- Fixes a solar panel flat on top of a toy car's body, by hand, without tools.
- Datum: centre of the car's top; length runs fore and aft.
- Panel: 54 mm long, 50 mm wide, about 8 g, centred, its underside 1 mm above the body.
- Body top: two blocks with a 3.4 mm gap between their flat tops, 20 mm wide with 0.4 mm edge chamfers, flat to 27.5 mm either way from the centre except for a 2.2 mm groove across each block, 24.5 mm out.
- Two 4 mm solder pads under the panel, 17 mm to one side and 7 mm fore and aft, must stay free.
- Load: a hand pressing on the middle with 50 N.
- Needed: 20,000 a year.

The panel's back is flat and so is most of the body's top, so 1 mm double-sided foam tape does the whole job and needs no holes in the panel. It is die-cut to a plain rectangle.

At 50 mm long it ends 2 mm inside the panel at each end. Its last 1.6 mm lies over the groove and sticks only to the panel. The pad also bridges the gap between the two blocks, which adds some hold to that joint. At 19.2 mm wide it keeps 0.4 mm inside the body's edges. Its edge is 9.6 mm from the centre line, 5.4 mm short of the solder pads.

Without the gap and the grooves, 43.4 x 19.2 mm of the pad bears on the body. A 50 N hand spread over that is 0.06 MPa, a light load for the foam. The panel overhangs the pad by 15.4 mm on each side, so a press on its edge peels the tape. That is its weak direction.

The part in FreeCAD (millimetres):

```python
"""Panel pad."""

import FreeCAD as App
import Part
from FreeCAD import Vector

TAPE = 1  # double-sided foam tape
BLOCK_W = 20
BLOCK_EDGE = 0.4
PANEL_PAD_L = 50

pad_w = BLOCK_W - 2 * BLOCK_EDGE
pad = Part.makeBox(PANEL_PAD_L, pad_w, TAPE, Vector(-PANEL_PAD_L / 2, -pad_w / 2, 0))

result = pad
Part.show(result)
```
